Design the core of a belt-driven front wheel for a small combat robot. A soft polyurethane tyre, 57 in diameter and 15 wide, is poured round it and must not peel off or walk sideways.

Take the wheel's inner face as zero and measure outward. The tyre covers 0 to 15. A toothed belt, 3 mm pitch and 4 wide, runs centred at 17.6 and needs 24 grooves to match the rear wheel. The wheel turns on two bought plastic bushes with bodies 10 across and 4.5 long, and flanges 15 x 1. Their outer faces must lie at -1 and 21.5. A fixed guard plate stands at 22.2.

The belt can bring 0.65 N m, a pull of 57 N. Wheels get broken in fights; plan on six cores a year.

Core and pulley are one PETG print, so the torque crosses no joint. It prints on its inner face with the pulley on top, and a broken one is soon replaced.

Six T-shaped keys hold the tyre. Stems 3.5 mm wide rise from a 31.6 mm hub to a rim between radii of 20.2 and 23 mm, which is cut by 5.6 mm gaps. The polyurethane flows through the gaps and locks behind the rim. A 2 mm ridge round the middle of each key stops it from walking sideways, and 3.5 mm of tyre still covers the ridge.

The hub's face guides the belt on the inside. Outside, a 23.4 mm flange does so, with a cone beneath it that prints without support.

The bore is reamed to 9.92 mm, a press fit for the bushes. The outer flange sits in a recess, so the core ends at 21.7 mm, 0.5 mm short of the guard plate.

The part in build123d (millimetres):

```python
"""Front core."""

import math
from build123d import *

ON_BASE = (Align.CENTER, Align.CENTER, Align.MIN)
LEAD_IN = 0.3
BELT_PITCH = 3
BELT_LAND = 0.38
GROOVE_WIDTH, GROOVE_DEPTH = 1.9, 1.28
WHEEL_TEETH = 24


def pitch_radius(teeth):
    return teeth * BELT_PITCH / (2 * math.pi)


WHEEL_WIDTH = 15
CORE_HUB_R, KEY_RADII, KEY_STEM, KEY_GAP, KEY_COUNT = 15.8, (20.2, 23), 3.5, 5.6, 6
KEY_RIB = 2  # a ridge along each key holds the tyre on sideways
CORE_LENGTH, CORE_TEETH_END, CORE_FLANGE_D, CORE_RIM = 21.7, 19.7, 23.4, 0.6
BUSH_D = 10
BUSH_FLANGE_D = 15
BUSH_SEAT, BUSH_HOLE_D = 20.5, BUSH_D - 0.08


def outline(*points, mode=Mode.ADD):
    """A polygon in the open sketch, whichever way round its corners are listed."""
    area = sum(a[0] * b[1] - a[1] * b[0] for a, b in zip(points, points[1:] + points[:1]))
    Polygon(*(points if area > 0 else points[::-1]), align=None, mode=mode)


def turned(*profile, mode=Mode.ADD):
    """A profile of (radius, z) revolved about z, in the open part."""
    with BuildSketch(Plane.XZ) as section:
        outline(*profile)
    revolve(section.sketch, Axis.Z, mode=mode)


def pulley_section(teeth, phase=0):
    tip = pitch_radius(teeth) - BELT_LAND
    with BuildSketch() as section:
        Circle(tip)
        with PolarLocations(tip - GROOVE_DEPTH + GROOVE_WIDTH, teeth, phase):
            SlotOverall(2 * GROOVE_WIDTH, GROOVE_WIDTH, mode=Mode.SUBTRACT)
    return section.sketch


def core_rim():
    """A wheel core's hub with the ridged, T-shaped keys that the tyre is cast round."""
    inner, outer, middle = *KEY_RADII, WHEEL_WIDTH / 2
    with BuildPart() as rim:
        turned((inner, 0), (outer, 0), (outer, middle - KEY_RIB), (outer + KEY_RIB, middle), (outer, middle + KEY_RIB), (outer, WHEEL_WIDTH), (inner, WHEEL_WIDTH))
        with PolarLocations(outer, KEY_COUNT):
            Box(2 * KEY_GAP, KEY_GAP, WHEEL_WIDTH, align=ON_BASE, mode=Mode.SUBTRACT)
        with BuildSketch() as stems:
            with PolarLocations((CORE_HUB_R + inner) / 2, KEY_COUNT, 180 / KEY_COUNT):
                Rectangle(inner - CORE_HUB_R + 2, KEY_STEM)
            Circle(CORE_HUB_R)
        extrude(stems.sketch, amount=WHEEL_WIDTH)
    return rim.part


def wheel_core(phase):
    """Core and pulley in one, z = 0 on the inner face. The flange's cone prints without support."""
    root = pitch_radius(WHEEL_TEETH) - BELT_LAND - GROOVE_DEPTH + 0.1
    with BuildPart() as core:
        add(core_rim())
        extrude(Plane.XY.offset(WHEEL_WIDTH) * pulley_section(WHEEL_TEETH, phase), amount=CORE_LENGTH - WHEEL_WIDTH)
        turned((0, CORE_TEETH_END), (root, CORE_TEETH_END), (CORE_FLANGE_D / 2, CORE_LENGTH - CORE_RIM), (CORE_FLANGE_D / 2, CORE_LENGTH), (0, CORE_LENGTH))
    return core.part


with BuildPart() as core:
    add(wheel_core(180 / WHEEL_TEETH))
    bore, recess = BUSH_HOLE_D / 2, BUSH_FLANGE_D / 2 + 0.15
    turned((0, 0), (bore + LEAD_IN, 0), (bore, LEAD_IN), (bore, BUSH_SEAT - LEAD_IN), (bore + LEAD_IN, BUSH_SEAT), (recess, BUSH_SEAT), (recess, CORE_LENGTH), (0, CORE_LENGTH), mode=Mode.SUBTRACT)

result = core.part
```
